The operator's keypad stands on a column at the end of a cutting table. This part runs under the table's side rail and carries the column.

Datum: the column's outer face; distances run back from it under the rail.

- Column: upright steel tube, 120 wide, 40 deep, 2 mm wall, 4 mm corner radii, welded to the part's outer end. The joint should look like one bent tube.
- A steel hanger plate, 100 wide, is welded to the top face from 162 to 170.
- A steel boss, 20 in diameter, is welded to the top face at 393. Both are bolted to the table.
- Two cables, 6 and 4 mm thick, enter at the rear and pass inside into the column.
- Load: 200 N pushed along the part, 530 mm above its middle. Bending of the part may move that point by 1 mm at most.
- 120 a year.

A push of 200 N at 530 mm puts 106 N m into the arm. The same 120 x 40 x 2 tube as the column has I = 189,000 mm⁴ about its flat side. The stress is 11 MPa. Between boss and hanger, and from there out to the column, it bends enough to move the push point 0.3 mm.

A bare wall under the boss would give more than that. Over the 227 between hanger and boss, the 106 N m put 467 N on the boss, in the middle of the 2 mm top wall, which spans 116. Taken as a long plate clamped at both sides, the wall would dent by about 0.3 mm, and that would move the push point another 0.3 x 530 / 227 = 0.7 mm. The sum would be 1.0 mm, and the open end, 27 behind the boss, softens the wall further, so the bare tube would not safely keep the 1 mm allowed. A steel plate 100 wide, 40 long and 8 thick is therefore welded to the tube round the boss, and carries the force out to the side walls. Taken as a beam resting on them, and weakened by the boss's hole, it bends by 0.06 mm, which moves the push point 0.06 x 530 / 227 = 0.1 mm. With the tube's 0.3 mm that makes about 0.4 mm.

The boss passes through a 20.5 hole in the plate and stands on the tube's top face, so the plate doesn't raise it. A weld all round the boss joins it to the plate's top. Beside the hole 19.5 of the plate's length is left, and the stress there is 65 MPa.

Using the column's section lets both tubes meet in a 45 degree mitre. The walls and corner radii line up all round, the weld can be ground flush, and the inside stays open for the two cables.

The arm is 420 long over its outer end, so it runs 27 past the boss's centre and 7 past the plate, which leaves room for the weld round the plate. The rear end is cut square and takes a plug with two holes for the cables.

S235 tube and plate weld to each other and to column, hanger and boss. Two saw cuts make the tube, and the plate is sawn from 100 x 8 flat bar and drilled.

CAD program (build123d, mm):

```python
"""Console arm.

The origin lies at the tube's mid-height, 20 inside the column's outer face; y points out toward that face, and z up.
"""

import math
from build123d import *

POST_W = 120
POST_T = 40
POST_WALL = 2
POST_R = 4
POST_Y = 1620
POST_END = 1200
BOSS_Y = 1227
BOSS_PLATE = (100, 40, 8)  # width, length and thickness; it carries the boss's force out to the side walls
BOSS_HOLE = 20.5  # the boss passes through the plate and stands on the tube
X = Vector(1, 0, 0)
Y = Vector(0, 1, 0)


def about(size, middle=0):
    return middle - size / 2, middle + size / 2


def oblong(width, height, radius=0, middle=(0, 0)):
    return rectangle(about(width, middle[0]), about(height, middle[1]), radius)


def rectangle(xs, ys, radius=0):
    return [(xs[0], ys[0], radius), (xs[1], ys[0], radius), (xs[1], ys[1], radius), (xs[0], ys[1], radius)]


def contour(corners):
    """A closed wire through corners (u, v) or (u, v, radius); a negative radius is a chamfer."""
    points, edges, ends = [Vector(c[0], c[1]) for c in corners], [], []
    for k, corner in enumerate(corners):
        here, radius = points[k], corner[2] if len(corner) > 2 else 0
        back, on = (points[k - 1] - here).normalized(), (points[(k + 1) % len(points)] - here).normalized()
        half = math.radians(back.get_angle(on)) / 2
        reach = radius / math.tan(half) if radius > 0 else -radius
        ends.append((here + back * reach, here + on * reach))
        if radius < 0:
            edges.append(Edge.make_line(*ends[-1]))
        elif radius:
            edges.append(Edge.make_three_point_arc(ends[-1][0], here + (back + on).normalized() * (radius / math.sin(half) - radius), ends[-1][1]))
    edges += [Edge.make_line(a[1], b[0]) for a, b in zip(ends, ends[1:] + ends[:1]) if (a[1] - b[0]).length > 1e-6]
    return Wire(edges)


def profile(plane, outline, *holes):
    """A sketch on a plane, from lists of corners."""
    face = Face(contour(outline), [contour(h) for h in holes])
    return plane * (face if face.normal_at().Z > 0 else -face)


def along_x(outline, span, *holes, mode=Mode.ADD):
    """Extrudes corners (y, z) over a span of x."""
    extrude(profile(Plane.YZ.offset(span[0]), outline, *holes), span[1] - span[0], dir=X, mode=mode)


def along_y(outline, span, *holes, mode=Mode.ADD):
    """Extrudes corners (x, z) over a span of y."""
    extrude(profile(Plane.XZ.offset(-span[0]), outline, *holes), span[1] - span[0], dir=Y, mode=mode)


def box_tube(along, width, height, wall, radius, span):
    along(oblong(width, height, radius), span, oblong(width - 2 * wall, height - 2 * wall, max(radius - wall, 0)))


def mitre(side):
    """Cuts the 45 degree joint between the console's arm and its column."""
    along_x([(-POST_T, POST_T), (POST_T, -POST_T), (side * POST_T, side * POST_T)], about(2 * POST_W), mode=Mode.SUBTRACT)


with BuildPart() as part:
    box_tube(along_y, POST_W, POST_T, POST_WALL, POST_R, (POST_END - POST_Y + POST_T / 2, POST_T / 2))
    mitre(1)
    # The plate round the boss, welded on all round; its hole ends at the tube's top face
    along_y(rectangle(about(BOSS_PLATE[0]), (POST_T / 2, POST_T / 2 + BOSS_PLATE[2])), about(BOSS_PLATE[1], BOSS_Y - POST_Y + POST_T / 2))
    with Locations((0, BOSS_Y - POST_Y + POST_T / 2, (POST_T + BOSS_PLATE[2]) / 2)):
        Cylinder(BOSS_HOLE / 2, BOSS_PLATE[2], mode=Mode.SUBTRACT)

result = part.part
```
